Where a robot's turret turns on its base, coolant and chips must stay out of the gap, with nothing rubbing. The part hangs under the turret's skirt and turns with it. Heights count down from the skirt's face.
- Skirt: 380 mm across, with eleven M5 threads on 350 mm at 30° spacing, the first 5° from the rear, anticlockwise seen from above. The twelfth place, at the front, is taken by a stop dog with a foot 82 mm wide. Round the foot, a strip of the skirt 86 mm wide is left unmachined and stands 3 mm down.
- Base barrel: 303 mm across near its top, which ends 3 mm down.
- A fixed stop lug passes underneath, 10 mm down. The cups on its two sides reach a little higher, to 9.5 mm down.
- A fixed housing at the rear begins 202 mm from the axis.
- A 6 mm setting pin passes through at 175 mm radius, 25° from the rear, also anticlockwise.
- Turns ±165°; no load but splashes.
- Yearly need: 400.

Nothing may rub, so the seal is a labyrinth: a flat ring that hangs lower than the barrel's top edge. Splashes then have to turn upward to get in.

A laser cuts it from 6.35 mm mild steel. It reaches 3.35 mm below the barrel's top and clears the stop lug by 3.65 mm and the lug's cups by 3.15 mm. The 312 mm bore leaves about 4.5 mm round the barrel, enough for a cast surface. The outside follows the skirt at 380 mm.

The eleven screws are countersunk, since heads below the ring would use up the room over the lug. The countersinks go 2.85 mm deep and leave 3.5 mm of plate. An 88 mm gap at the front lets the stop dog through with 3 mm on each side of its foot, and 1 mm on each side of the unmachined strip. The setting pin gets a 7 mm hole, so the ring does not disturb its fit in the skirt.

CAD program (build123d, mm):

```python
"""Skirt ring. z = 0 is its underside; its top, at z = 6.35, lies on the skirt's face. x points to the rear."""

import math
from collections import namedtuple
from build123d import *

CENTRE = [(0, 0)]
UP, DOWN, FAR, NEAR, REAR, FRONT = (Vector(v) for v in ((0, 0, 1), (0, 0, -1), (0, 1, 0), (0, -1, 0), (1, 0, 0), (-1, 0, 0)))
STOCK = 3  # on the machined faces of castings
LEAD_IN = 0.5
PLATE = 6.35
ZERO_PIN_D = 6  # the setting pin
Metric = namedtuple("Metric", "pitch core clear head key sink")
METRIC = {3: Metric(0.5, 2.5, 3.4, 5.5, 2.5, 6.5), 4: Metric(0.7, 3.3, 4.5, 7, 3, 8), 5: Metric(0.8, 4.2, 5.5, 8.5, 4, 10),
          6: Metric(1, 5, 6.6, 10, 5, 11), 8: Metric(1.25, 6.8, 9, 13, 6, 15), 10: Metric(1.5, 8.5, 11, 16, 8, 18)}
BoltCircle = namedtuple("BoltCircle", "pcd count size start", defaults=(0,))
PORT_PITCH = 1
PORT_THREAD = 11
J1_ZERO_ANGLE = 25
SKIRT_R = 190
SKIRT_Z = 143
SKIRT_BOLTS = BoltCircle(350, 12, 5)
DOG_FOOT = 41
Holes = namedtuple("Holes", "spots out d depth kind sink", defaults=("drill", None))  # kind: drill, blind, countersink, flat, tap, tap through, ream, port; sink: counterbore
Seat = namedtuple("Seat", "at out steps fits", defaults=((),))  # steps: (diameter, depth) from the mouth in; fits are H7
Pocket = namedtuple("Pocket", "at out length width corner depth")
Band = namedtuple("Band", "at out inner outer depth gap", defaults=(0, 0))  # a ring-shaped face or groove; gap: half width of what stays on its -x side
BackFace = namedtuple("BackFace", "at out d bore")  # a face that looks away from the tool, and the lead-in on it, cut through its bore


def facing(at, out):
    """A plane at a point; its x is the piece's x, or its y where the plane looks along x."""
    across = FAR if out.X else REAR
    return Plane(at, x_dir=across - out * across.dot(out), z_dir=out)


def polar(radius, angle):
    return radius * math.cos(math.radians(angle)), radius * math.sin(math.radians(angle))


def ring(bolts, at=(0, 0, 0), out=UP):
    """The points of a bolt circle; it is laid out alike from both sides of a flange."""
    plane = facing(at, Vector(abs(out.X), abs(out.Y), abs(out.Z)))
    return [plane.from_local_coords(polar(bolts.pcd / 2, bolts.start + 360 * k / bolts.count)) for k in range(bolts.count)]


def outline(*corners):
    """A polygon; a corner with a third number is rounded."""
    with BuildSketch() as sketch:
        turn = sum(a[0] * b[1] - b[0] * a[1] for a, b in zip(corners, corners[1:] + corners[:1]))
        Polygon(*[c[:2] for c in corners[::1 if turn > 0 else -1]], align=None)
        for x, y, radius in (c for c in corners if len(c) == 3):
            fillet(sketch.vertices().sort_by_distance((x, y, 0))[0], radius)
    return sketch.sketch


def rectangle(x0, x1, y0, y1, radius=0):
    return outline(*[(*corner, radius) if radius else corner for corner in ((x0, y0), (x1, y0), (x1, y1), (x0, y1))])


def disc(radius, at=(0, 0), flats=None):
    with BuildSketch() as sketch:
        with Locations(at):
            Circle(radius)
            if flats:
                Rectangle(3 * radius, 2 * flats, mode=Mode.INTERSECT)
    return sketch.sketch


def pierced(plan, *holes):
    """A plan less round holes, given as (diameter, points)."""
    with BuildSketch() as blank:
        add(plan)
        for d, points in holes:
            with Locations(*[tuple(point)[:2] for point in points]):
                Circle(d / 2, mode=Mode.SUBTRACT)
    return blank.sketch


def section(*corners, about=Plane.XY):
    """The half section (radius, height) of something round that stands on a plane."""
    return Plane(about.origin, x_dir=about.x_dir, z_dir=-about.y_dir) * outline(*corners)


def turned(*corners, about=Plane.XY, mode=Mode.ADD):
    revolve(section(*corners, about=about), Axis(about.origin, about.z_dir), mode=mode)


def drilled_depth(holes):
    return holes.depth + (3 * METRIC[holes.d].pitch if holes.kind == "tap" else 1.5 if holes.kind == "ream" else 0)


def hole_section(holes):
    r = holes.d / 2
    mouth = [(holes.sink[0] / 2, 0), (holes.sink[0] / 2, -holes.sink[1]), (r, -holes.sink[1])] if holes.sink and holes.kind != "countersink" else [(r, 0)]
    if holes.kind == "port":
        core = r - PORT_PITCH / 2
        return [(0, 0), *mouth, (r, -PORT_THREAD), (core, -PORT_THREAD), (core, -holes.depth), (0, -holes.depth - 0.6 * core)]
    if holes.kind == "countersink":
        return [(0, 0), (holes.sink / 2, 0), (r, r - holes.sink / 2), (r, -holes.depth), (0, -holes.depth)]
    if holes.kind in ("tap", "ream"):
        core, deep = METRIC[holes.d].core / 2 if holes.kind == "tap" else r - 0.1, drilled_depth(holes)
        return [(0, 0), *mouth, (r, -holes.depth), (core, -holes.depth), (core, -deep), (0, -deep - 0.6 * core)]
    if holes.kind == "blind":
        return [(0, 1), (r, 1), (r, -holes.depth), (0, -holes.depth - 0.6 * r)]
    return [(0, 0), *mouth, (r, -holes.depth), (0, -holes.depth)]


def seat_section(seat):
    corners, above = [(0, STOCK + 1)], -STOCK - 1
    for d, depth in seat.steps:
        r, mouth = d / 2, max(above, 0)
        lead = [(r + LEAD_IN, -mouth), (r, -mouth - LEAD_IN)] if d in seat.fits else [(r, -above)]
        corners += [*([(r + LEAD_IN, -above)] if d in seat.fits and above < 0 else []), *lead, (r, -depth)]
        above = depth
    return [*corners, (0, -above)]


def cutters(cut):
    """What one machined feature takes away."""
    with BuildPart() as metal:
        if isinstance(cut, Holes):
            for spot in cut.spots:
                turned(*hole_section(cut), about=facing(spot, cut.out))
        elif isinstance(cut, Seat):
            turned(*seat_section(cut), about=facing(cut.at, cut.out))
        elif isinstance(cut, Band):
            plane = facing(cut.at, cut.out).offset(-cut.depth)
            extrude(plane * pierced(disc(cut.outer / 2), (cut.inner, CENTRE)), cut.depth + STOCK + 1, dir=cut.out)
            if cut.gap:
                extrude(plane * rectangle(-cut.outer, 0, -cut.gap, cut.gap), cut.depth + STOCK + 1, dir=cut.out, mode=Mode.SUBTRACT)
        elif isinstance(cut, BackFace):
            turned((0, LEAD_IN), (cut.bore / 2, LEAD_IN), (cut.bore / 2 + LEAD_IN, 0), (cut.d / 2, 0), (cut.d / 2, -STOCK - 1), (0, -STOCK - 1), about=facing(cut.at, cut.out))
        else:
            corner, depth = (cut.corner, cut.depth) if isinstance(cut, Pocket) else (0, 0)
            plan = rectangle(-cut.length / 2, cut.length / 2, -cut.width / 2, cut.width / 2, corner)
            extrude(facing(cut.at, cut.out).offset(-depth) * plan, depth + STOCK + 1, dir=cut.out)
    return metal.part


def machine(cuts):
    for cut in cuts:
        add(cutters(cut), mode=Mode.SUBTRACT)


J1_ZERO_SPOT = Vector(*polar(SKIRT_BOLTS.pcd / 2, J1_ZERO_ANGLE), SKIRT_Z)
SKIRT_SPOTS = ring(SKIRT_BOLTS, (0, 0, SKIRT_Z))
SKIRT_RING_BORE, COUNTERSINK_D = 312, 11.2
SKIRT_RING_HOLES = [Holes([Vector(spot.X, spot.Y, 0) for spot in SKIRT_SPOTS], DOWN, METRIC[5].clear, PLATE, "countersink", COUNTERSINK_D)]


def skirt_ring_blank():
    """It is open at the stop dog."""
    with BuildSketch() as blank:
        add(pierced(disc(SKIRT_R), (SKIRT_RING_BORE, CENTRE), (ZERO_PIN_D + 1, [J1_ZERO_SPOT])))
        add(rectangle(-2 * SKIRT_R, 0, -DOG_FOOT - 3, DOG_FOOT + 3), mode=Mode.SUBTRACT)
    return blank.sketch


with BuildPart() as plate:
    extrude(skirt_ring_blank(), PLATE)
    machine(SKIRT_RING_HOLES)

result = plate.part
```
